- Gives a return-oil filter a firm, flat seat on a tank top of 2 mm sheet.
- Datum: the filter's axis. The filter's body, 87 mm across, hangs down through a 90 mm hole in the tank top.
- The filter's flange seals on a 96 mm circle. Two M8 studs, 57.5 mm to each side of the axis, hold it.
- For the hose's sake, the line through the studs is turned 15° from the tank's edges.
- Those edges lie 73 and 64 mm from the axis, and nothing may hang over them.
- Carries the 1 kg filter and the tug of a 28 mm hose; hot oil inside, rain outside.
- 40 a year.

Sheet of 2 mm would dish when the studs are tightened, and the seal would leak. A 6 mm plate is (6/2)³ = 27 times as stiff, so the seat is a flat S235 plate, cut by laser and welded to the tank top.

It is 136 x 112 mm with a 90 mm hole. That leaves 10.5 mm from each stud's centre to the end, and 11 mm beside the hole at its narrowest.

The corners are what make it fit. Turned by 15°, a square-cornered plate of this size would reach 80 mm from the axis and hang over the tank's edge at 73. With corners of R45 it reaches 70 one way and 62 the other, inside both edges and with room for a seam.

The studs are welded onto its top, so no thread opens into the tank.

The model, in build123d:

```python
"""Filter ring."""

import math
from build123d import *

PLATE_6 = 6
FILTER_HOLE = 90


def box(x0, y0, x1, y1, r=0):
    return [(x0, y0, r), (x1, y0, r), (x1, y1, r), (x0, y1, r)]


def outline(points, mode=Mode.ADD):
    """Sketches a polygon whose corners are rounded where a point has a radius."""
    add(region(points), mode=mode)


def region(points):
    corners, arcs, ends = [Vector(*p[:2]) for p in points], [], []
    if sum(a.X * b.Y - a.Y * b.X for a, b in zip(corners, corners[1:] + corners[:1])) < 0:
        return region(points[::-1])
    for k, (p, c) in enumerate(zip(points, corners)):
        r = p[2] if len(p) > 2 else 0
        back, on = (corners[k - 1] - c).normalized(), (corners[(k + 1) % len(corners)] - c).normalized()
        half = math.radians(back.get_angle(on)) / 2
        ends.append((c + back * (r / math.tan(half)), c + on * (r / math.tan(half))))
        arcs.append([Edge.make_three_point_arc(ends[-1][0], c + (back + on).normalized() * (r / math.sin(half) - r), ends[-1][1])] if r else [])
    edges = []
    for k, arc in enumerate(arcs):
        a, b = ends[k][1], ends[(k + 1) % len(ends)][0]
        edges += arc + ([Edge.make_line(a, b)] if (b - a).length > 1e-6 else [])
    return Face(Wire(edges))


def holes(spots, d):
    """Takes round holes out of the sketch."""
    for spot in spots:
        add(Face(Wire.make_circle(d / 2, Plane(origin=spot))), mode=Mode.SUBTRACT)


with BuildPart() as part:
    with BuildSketch():
        outline(box(-68, -56, 68, 56, 45))
        holes([(0, 0)], FILTER_HOLE)
    extrude(amount=PLATE_6)

result = part.part
```
